- The housing at the lower end of a robot's upper arm. It turns with the shoulder joint, carries the arm tube square to that axis, and encloses cable connectors.
- Datum: where joint axis and tube axis cross.
- Joint plate, 60 mm away on the joint axis: 120 mm rim, 107.9 mm spigot 17 mm long, 24 M3 screws on 114 mm, the first in line with the tube, and a 3 mm pin on that circle, 7.5° from the tube, anticlockwise as seen from the cap.
- Tube flange, face 63 mm away: 68 mm pilot 3 mm long, eight M4 screws on 88 mm, first at 22.5° from a 4 mm pin that lies square to the joint axis, on the same side of the tube's axis as the 3 mm pin.
- Other end, 51 mm away: a 120 mm screw-in cap, M104 × 1. Eight M8 screws on 42 mm are tightened through it.
- Cable conduit: M20 × 1.5 gland with a 32 mm seat, opposite the tube, 22 mm towards the cap.
- Load: 243 N m about the joint axis in a crash.
- Indoors, drips. 300 a year.

At 300 a year a casting pattern would not save the boring that these fits need, so the T is milled and bored from 6061-T6 billet. The barrel is 120 mm across and 111 mm long, the branch 100 mm. A 5 mm blend joins them.

The barrel is bored 108 mm for the plate's spigot, 18 mm deep, then 103 mm through to the cap thread. That keeps the M8 screws and the connectors in reach. In the 6 mm wall at the plate, the M3 threads leave 1.5 mm on each side. The 24 screws, at 2.4 kN each, hold 24 × 2.4 × 0.15 = 8.6 kN by friction; the crash brings 243 / 0.057 = 4.3 kN.

The branch bore is 68 mm and 26 mm deep, where it has opened into the barrel all round, so no edge stands in the cables' way. The gland's flat is cut 2 mm into the barrel and leaves 6.5 mm of thread.

CAD program (CadQuery, mm):

```python
"""Arm root."""

import math
import cadquery as cq

ARM_OFFSET = 170  # upper arm beside J1; the forearm is back in line with J1
PITCH = {2: 0.4, 3: 0.5, 4: 0.7, 5: 0.8, 6: 1, 8: 1.25}  # ISO coarse threads
PRESS = -0.02
LEAD = 0.5  # lead-in chamfer
DOWEL_SET = 6
DOWEL_HOLE = DOWEL_SET + 1
REDUCER_LENGTH = 36
D, FRONT, REAR, BRANCH, HEIGHT, THREAD = 120, 60, 51, 100, 63, 104  # front, rear and height are measured from where the axes cross
BLEND = 5  # between barrel and branch
CAP_PITCH, CAP_THREAD = 1, 9.5  # fine thread for the caps
SHOULDER_BORE, SHOULDER_SEAT = 108, 81  # the J2 reducer's seat, from J1
SHOULDER_RING = (3, 114, 24, 0, 9)  # a circle of holes: size, pcd, count, start, depth of thread
SHOULDER_RING_DOWEL = (3, 114, 1, 7.5)
SHOULDER_WEB = 10
SHOULDER_FACE = ARM_OFFSET - FRONT - SHOULDER_SEAT  # where the arm root begins
UPPER_D, UPPER_WALL = 80, 6
UPPER_SCREWS = (4, 88, 8, 22.5, 8.2)
UPPER_DOWEL = (4, 88, 1, 0)
GLAND_THREAD, GLAND_SPOT_D = 20, 32
GLAND_SPOT = 2
ROOT_GLAND_Z = 22
ROOT_SEAT_DEPTH = REDUCER_LENGTH + SHOULDER_WEB - SHOULDER_FACE + 1


def drill(body, face, places, d, depth):
    """Cuts a circle of holes from the face; a positive depth goes along its normal."""
    pcd, count, start = places
    return (
        body.copyWorkplane(face)
        .polarArray(pcd / 2, start, 360, count)
        .circle(d / 2)
        .cutBlind(depth)
    )


def tap(body, face, holes, direction):
    """A blind thread, with its core hole two pitches deeper."""
    size, *places, depth = holes
    body = drill(body, face, places, size, direction * depth)
    return drill(body, face, places, size - PITCH[size], direction * (depth + 2 * PITCH[size]))


def tee_body():
    """Barrel and branch with their blend, cut to length."""
    barrel = cq.Workplane("XY").cylinder(4 * D, D / 2).rotate((0, 0, 0), (0, 0, 1), 180)
    branch = cq.Workplane("YZ").circle(BRANCH / 2).extrude(D)
    limits = (
        cq.Workplane("XY")
        .box(2 * D, 2 * D, FRONT + REAR)
        .translate((HEIGHT - D, 0, (REAR - FRONT) / 2))
    )
    return barrel.union(branch).edges("not(%CIRCLE or %LINE)").fillet(BLEND).intersect(limits)


def barrel_bore():
    """Reducer's seat at the front, and the bore on to the cap end with the cap's thread."""
    seat, core, crest = SHOULDER_BORE / 2, (THREAD - CAP_PITCH) / 2, THREAD / 2
    step = ROOT_SEAT_DEPTH - FRONT
    return (
        cq.Workplane("XZ")
        .polyline([
            (0, -FRONT), (seat + LEAD, -FRONT), (seat, LEAD - FRONT), (seat, step),
            (core, step), (core, REAR - CAP_THREAD), (crest, REAR - CAP_THREAD), (crest, REAR), (0, REAR),
        ])
        .close()
        .revolve(360, (0, 0, 0), (0, 1, 0))
    )


def seat_size():
    """Diameter of the branch's bore, and the depth at which it has opened into the barrel all round."""
    bore, barrel = UPPER_D - 2 * UPPER_WALL, THREAD - CAP_PITCH
    return bore, HEIGHT - math.floor(math.sqrt(barrel ** 2 - bore ** 2) / 2) + 1


def branch_bore():
    """Pilot bore for an arm tube's flange."""
    bore, depth = seat_size()
    r = bore / 2
    return (
        cq.Workplane("XY")
        .polyline([(HEIGHT, 0), (HEIGHT, r + LEAD), (HEIGHT - LEAD, r), (HEIGHT - depth, r), (HEIGHT - depth, 0)])
        .close()
        .revolve(360, (0, 0, 0), (1, 0, 0))
    )


branch_face = cq.Workplane("YZ", origin=(HEIGHT, 0, 0))
front_face = cq.Workplane("XY", origin=(0, 0, -FRONT))
gland_face = cq.Workplane("YZ", origin=(GLAND_SPOT - D / 2, 0, ROOT_GLAND_Z))

housing = tee_body().cut(barrel_bore()).cut(branch_bore())

housing = tap(housing, branch_face, UPPER_SCREWS, -1)
housing = drill(housing, branch_face, UPPER_DOWEL[1:], UPPER_DOWEL[0] + PRESS, -DOWEL_HOLE)

housing = tap(housing, front_face, SHOULDER_RING, 1)
housing = drill(housing, front_face, SHOULDER_RING_DOWEL[1:], SHOULDER_RING_DOWEL[0] + PRESS, DOWEL_HOLE)

# spot face and thread of the conduit gland
housing = housing.copyWorkplane(gland_face).circle(GLAND_SPOT_D / 2).cutBlind(-2 * GLAND_SPOT)
housing = housing.copyWorkplane(gland_face).circle(GLAND_THREAD / 2).cutBlind(12)

result = housing
```
